- Holds a washable air filter on the front of a cabinet cooler and keeps fingers out; a 12 mm test finger must not pass.
- Filter: 218 wide, 127 high, 3.5 thick. It drops in from above and is lifted out by hand every two weeks; a finger grip stands above its top edge.
- Mounting: a vertical steel front, 1 thick, with an air window of 200 x 112. From the window's centre, four upright slots of 2.5 x 15 are centred 110.5 to each side, 48 above and 33 below.
- Free depth behind the sheet: 7. In front: 20.
- A fan draws 160 m³/h through it.
- The holder must come off without tools. The fan behind the window has its own wire guard, screwed on, with gaps under 4; it stays in place and keeps fingers out while the holder is off.
- Indoors, dusty; 3,000 a year. Sizes in mm.

Two things slide here: the filter into the holder, and the holder onto the front. Both can work by gravity, so there are no fasteners.

The holder is 1 mm DC01 steel, punched, folded and powder coated. The face is 222 x 128 mm. Sides folded back 6 mm guide the filter with 1 mm of play each side, a bottom flange stops it, and the top stays open.

Four hooks continue the side walls. Each drops 8 mm behind the front sheet, with a 1.7 mm throat for 1 mm of steel. They reach 5 mm back from the sheet's outer face, well inside the free depth.

The face carries 248 hexagonal holes, 7.3 mm across flats and 8.4 mm across corners, so the test finger stops. At 10.2 mm pitch the webs are an even 2.9 mm, safely over one thickness for punching. The open area is about 11,400 mm², which gives 3.9 m/s at 160 m³/h. Five places in the top row stay blank.

The model, in build123d:

```python
"""Filter holder."""

from itertools import pairwise
from math import radians, sin, tan
from build123d import *

SHEET = 1
SEAM = 0.2
VENT_PITCH = 10.2
HOLDER_W = 222
HOLDER_H = 128
HOLDER_D = 6
HEX, HEX_ROWS, HEX_COLUMNS, HEX_BLANK = 7.3, 13, 19, 5
HOOK_SLOT, HOOK_Z, HOOK_DROP, HOOK_THROAT = (2.5, 15), (48, -33), 8, 1.7


def flat(plane, outline, start, t=SHEET):
    """A flat piece of sheet."""
    with BuildPart() as part:
        with BuildSketch(plane.offset(start)):
            Polygon(*outline, align=None)
        extrude(amount=t, dir=plane.z_dir)
    return part.part


def bent(plane, corners, start, end, t=SHEET, closing=(), radius=None):
    """A folded strip, its metal to the left of the corners. Closing legs are wider, to shut a box's seams."""
    r, ways = radius or t, [(Vector(b) - Vector(a)).normalized() for a, b in pairwise(corners)]
    setbacks = [0, *[(r + t if u.cross(v).Z > 0 else r) * tan(radians(u.get_angle(v) / 2)) for u, v in pairwise(ways)], 0]
    legs = []
    for (a, b), way, (before, after) in zip(pairwise(corners), ways, pairwise(setbacks)):
        a, b, left = Vector(a) + way * before, Vector(b) - way * after, Vector(-way.Y, way.X) * t
        legs.append([a, b, b + left, a + left])
    with BuildPart() as part:
        with BuildSketch(plane.offset(start)):
            with BuildLine():
                Line(legs[0][0], legs[0][3])
                for leg in legs:
                    Line(leg[0], leg[1])
                    Line(leg[3], leg[2])
                for (leg, following), way in zip(pairwise(legs), ways):
                    TangentArc(leg[1], following[0], tangent=way)
                    TangentArc(leg[2], following[3], tangent=way)
                Line(legs[-1][1], legs[-1][2])
            make_face()
        extrude(amount=end - start, dir=plane.z_dir)
        for i in closing:
            add(flat(plane, legs[i], start - t + SEAM, end - start + 2 * (t - SEAM)))
    return part.part


def honeycomb():
    """Hole centres; the middle of the top row stays blank."""
    centres = []
    for row in range(HEX_ROWS):
        count = HEX_COLUMNS + row % 2
        steps = [i - (count - 1) / 2 for i in range(count)]
        centres += [(i * VENT_PITCH, (HEX_ROWS // 2 - row) * VENT_PITCH * sin(radians(60))) for i in steps if row or abs(i) > HEX_BLANK / 2]
    return centres


x, z, throat = HOLDER_W / 2, HOLDER_H / 2, HOOK_THROAT
with BuildPart() as part:
    add(bent(Plane.XY, [(0, -HOLDER_D), (x, -HOLDER_D), (x, 0)], 2 * SHEET - z, z))
    add(bent(Plane.YZ, [(-HOLDER_D, 0), (-HOLDER_D, -z), (0, -z)], 0, x - 2 * SHEET))
    for seat in (centre - HOOK_SLOT[1] / 2 for centre in HOOK_Z):
        add(flat(Plane.YZ, [(0, seat), (throat, seat), (throat, seat - HOOK_DROP), (5, seat - HOOK_DROP), (5, seat + 5.5), (0, seat + 5.5)], x - SHEET))
    mirror(about=Plane.YZ)
    with BuildSketch():
        RegularPolygon(HEX / 2, 6, major_radius=False, rotation=30)
    cell = extrude(amount=2 * HOLDER_D, mode=Mode.PRIVATE)
    with Locations(Plane.XZ), Locations(honeycomb()):
        add(cell, mode=Mode.SUBTRACT)

result = part.part
```
